Mince must stay on a turning chopping board. Your part is the wall around it: it stands still, resting on the board, while the board turns beneath at 8 rpm.

The board is 510 mm across with a 4 mm rounded rim, so its flat is 502 mm. A batch is 2.5 kg. Cleavers reach out to 232 mm from the axis. Their arms pass over the wall 100 mm above the board, and the wall may ride up by 8 mm.

Two M8 rods hold it from outside at diametrically opposite points, 14 mm above the board, and clamp scrapers to its inside. Springs press it down with about 19 N at each rod. It is lifted off by hand and washed hot every day. 200 a year.

The wall has to be light enough to lift off, yet stay round. I use 304 strip, 1.5 mm thick, laser-cut with its two 8.5 mm rod holes, rolled to a hoop 496 mm outside and closed with one butt weld. A drawn or spun ring would need a large former for only 200 a year.

At 496 mm the lower edge stands 3 mm inside the end of the board's flat, and the inside clears the cleavers by 14 mm. The height is just under 89 mm: with 8 mm of lift it still passes under the arms.

Two beads, raised 2.5 mm at 29 and 58 mm up, stiffen the thin wall. The top flares outward through 50 degrees, which stiffens the rim but doesn't hide its cut edge: that still faces out and up, where fingers take hold. The program draws the strip's edges square; both long edges must be deburred and rounded to 0.5 mm before the strip is rolled, the lower one so that it doesn't scrape the board. Beads and lip are rolled in after polishing.

CAD program (build123d, mm):

```python
"""Ring. A hoop of strip that stands still on the turning board; the stays pass through it on the Y axis."""

from math import radians, sin
from build123d import *

SIDES = (-1, 1)
RING_D, RING_H, RING_T = 496, 88, 1.5
BEAD_HEIGHTS, BEAD_W, BEAD_RISE, LIP_R, LIP_ANGLE = (29, 58), 12, 2.5, 5, 50
STAY_H = 14
STAY_HOLE = 8.5
RING_R = (RING_D - RING_T) / 2


def ring_wall():
    """The middle line of the ring's wall: two beads and a flared lip."""
    lip_start = RING_H - LIP_R * sin(radians(LIP_ANGLE))
    with BuildLine() as wall:
        last = 0
        for height in BEAD_HEIGHTS:
            Line((RING_R, last), (RING_R, height - BEAD_W / 2))
            for s in SIDES:
                foot, flank = (RING_R, height + s * BEAD_W / 2), (RING_R + BEAD_RISE / 2, height + s * BEAD_W / 4)
                TangentArc(foot, flank, tangent=(0, -s))
            ThreePointArc((flank[0], height - BEAD_W / 4), (RING_R + BEAD_RISE, height), flank)
            last = height + BEAD_W / 2
        Line((RING_R, last), (RING_R, lip_start))
        JernArc((RING_R, lip_start), (0, 1), LIP_R, -LIP_ANGLE)
    return wall.wire()


with BuildPart() as ring:
    with BuildSketch(Plane.XZ):
        trace(ring_wall().edges(), RING_T)
    revolve(axis=Axis.Z)
    with Locations(Plane((0, 0, STAY_H), z_dir=(0, 1, 0))):
        Hole(STAY_HOLE / 2)

result = ring.part
```
